A carriage on a target track carries a small shelf for an effects unit. This part is the shelf's second leg and steadies it along the track.
- Datum: the carriage's middle (x) and its deck (z = 0).
- Deck: two M6 threads at x = −116, y = ±25.
- Shelf: underside at z = 168, x = −285 to −210, 230 mm wide, 4 mm aluminium 5052, welded to its legs.
- First leg: upright at x = −273, with a lip under the shelf as far as x = −248.
- A box with catches that swing outwards stands from x = −38 forward.
- Load: the 2 kg unit when the carriage hits its end stop, 340 N along the track at the shelf.
- Rain and sun; 200 a year.

An upright leg would have to take the 340 N by bending. I slope this one instead, 82 mm back over 164 mm of height, so that it braces the first leg. The push along it is then at most 340 / sin 26.6° = 760 N, or 760 / (104 × 4) = 1.8 MPa. But the legs' heads stand 51 mm apart, so this is no closed triangle and some bending stays. The lines of the two legs meet 100 mm above the shelf, which leaves 340 × 100 = 34 N m to bear. With the feet taken as hinges, 164 mm below the heads and 266 mm below that meeting point, the two heads share 34 × 164 / 266 = 21 N m. That is about 10.5 N m each, or 10 500 / (104 × 4² / 6) = 38 MPa. The 40 MPa in all stays below the 65 MPa at which 5052 yields once a weld has softened it. The slope also leans away from the box, which leaves its catches free.

It is one strip of 4 mm 5052, 104 mm wide, with two bends between a foot, the sloping leg and a lip. It is the shelf's own alloy and thickness, so the two weld well. The bends have a 5 mm inside radius, over one thickness, to avoid cracks.

The foot points forward, towards the deck threads, and has two 6.6 mm holes that a driver reaches from above. The lip lies flat under the shelf and stops 2 mm short of the first leg's lip. Paint follows welding.

The model, in OpenSCAD:

```openscad
// Stand strut.

$fn = 96;

SIDES = [1, -1];
CLEAR_6 = 6.6;  // clearance hole for the screw
STAND_T = 4;
STAND_W = 104;
STAND_H = 168;
STAND_X = [-273, -222, -140];
STAND_HOLES = [-296, -116];
STAND_GAUGE = 25;
SHELF_X = (STAND_X[0] + STAND_X[1]) / 2;

foot_x = STAND_X[2];
head_x = STAND_X[1];
screw_x = STAND_HOLES[1];

low = STAND_T / 2;
high = STAND_H - STAND_T / 2;
toe_x = screw_x + 13;
shelf_end = SHELF_X + 1;
radius = 5;  // inside radius of the bends
eps = 0.01;

lean = atan2(high - low, foot_x - head_x);

// How far the centres of the bends lie from the middle line's corners, along x
mitre = (radius + STAND_T / 2) * tan(lean / 2);

foot_centre = [foot_x + mitre, STAND_T + radius];
head_centre = [head_x - mitre, STAND_H - STAND_T - radius];

function arc(centre, r, from, to) =
    let (steps = ceil($fn * abs(to - from) / 360))
    [for (i = [0 : steps])
        let (a = from + (to - from) * i / steps)
        centre + r * [cos(a), sin(a)]];

module profile() {
    polygon(concat(
        [[toe_x, 0]],
        arc(foot_centre, radius + STAND_T, 270, 270 - lean),
        arc(head_centre, radius, 90 - lean, 90),
        [[shelf_end, STAND_H - STAND_T], [shelf_end, STAND_H]],
        arc(head_centre, radius + STAND_T, 90, 90 - lean),
        arc(foot_centre, radius, 270 - lean, 270),
        [[toe_x, STAND_T]]
    ));
}

difference() {
    rotate([90, 0, 0])
        linear_extrude(STAND_W, center = true)
            profile();

    for (s = SIDES)
        translate([screw_x, s * STAND_GAUGE, -eps])
            cylinder(d = CLEAR_6, h = STAND_T + 2 * eps);
}
```
